Needed: the fixed axle on which a welding robot's 15 kg wire reel turns. All positions are from the front face of its mounting flange.

- The flange is steel, 12 mm thick, with a 14 mm bore for the axle.
- A felt friction disc, bore 17 and 2 mm thick, lies between the flange and the hub.
- A plastic hub, bore 16.3, turns on the axle from 2 to 77 mm. Hub and reel weigh 16.5 kg, centred at 60 mm.
- A 3 mm washer and a brake spring follow. The spring must be 24 mm long when fitted, from 80 to 104, every time and without measuring.
- A 3 mm washer with an 11 mm bore and an M10 lock nut, 11.4 high, hold the spring.
- A thin cover's end wall lies from 124.5 to 126. A 3 mm washer, bore 9, backs it from inside, and an M8 nut 6 mm high holds it by hand.
- 400 a year.

One shoulder on this axle locates the spring and, through the lock nut, the cover, so that the fitter only tightens nuts. From the flange face, the 16 mm journal runs to 104 mm. The spring's washer stops there, which sets the spring at 24 mm. A 10 mm section then takes the lock nut and ends at 120. The last 13 mm are 8 mm across for the cover nut.

The end of the 10 mm section can't carry the cover's washer: between the 9 mm bore and the shoulder's 0.3 mm chamfer only a ring 0.2 mm wide is left, and the M10 thread cuts through it. A washer with a bore of 8.4 wouldn't help, as the thread's root is only 8.2 mm across. Instead, the cover's washer stands on the lock nut, with one more of the spring's 3 mm washers between them, whose 11 mm bore passes over the thread. The reel holder's designer is asked to add that one. The nut ends at 107 + 11.4 = 118.4 mm, so the two washers reach 124.4 and the cover stays within 0.1 mm of its place. The 10 mm section ends 1.6 mm beyond the nut, for a full grip, and 1.4 mm short of the cover's washer, which therefore can't catch on it. The model below shows only the axle.

At the other end a 13.9 mm spigot, 12 mm long, fills the flange's bore, and the journal's shoulder sets it square before welding. The weld goes round the spigot's end, at the flange's back: at the front the friction disc leaves no room for a bead.

The reel gives 16.5 × 9.81 × 0.060 = 9.7 N m at the flange. Even in the spigot that is only 37 MPa, so there is plenty left for jolts. S355 is strong enough and welds without preheating at this size. Diameters fall from the journal outward, so the whole front end is turned in one chucking from bar.

CAD program (OpenSCAD, mm):

```openscad
// Spool shaft, along z from the spigot's end: the flange's front face is at z = 12.

$fn = 96;

SPOOL_SHAFT = [[14 - 0.1, 12], [16, 116], [10, 132], [8, 145]];  // [diameter, end]; the 10 ends short of the cover's washer, which stands on the lock nut


// [radius, z] along the steps of a turned piece, with its outer corners chamfered.
function stepped(steps, edge = 0.5) = [
    for (k = [0 : len(steps) - 1])
        let (
            r = steps[k][0] / 2,
            z = k == 0 ? 0 : steps[k - 1][1],
            end = steps[k][1],
            first = k == 0 || 2 * r - steps[k - 1][0] > 2.5 * edge,
            last = k == len(steps) - 1 || 2 * r - steps[k + 1][0] > 2.5 * edge
        )
        each concat(
            first ? [[r - edge, z], [r, z + edge]] : [[r, z]],
            last ? [[r, end - edge], [r - edge, end]] : [[r, end]]
        )
];


module turned(outside, edge = 0.4) {
    rotate_extrude()
        polygon(concat(stepped(outside, edge), [[0, outside[len(outside) - 1][1]], [0, 0]]));
}


turned(SPOOL_SHAFT, edge = 0.3);
```
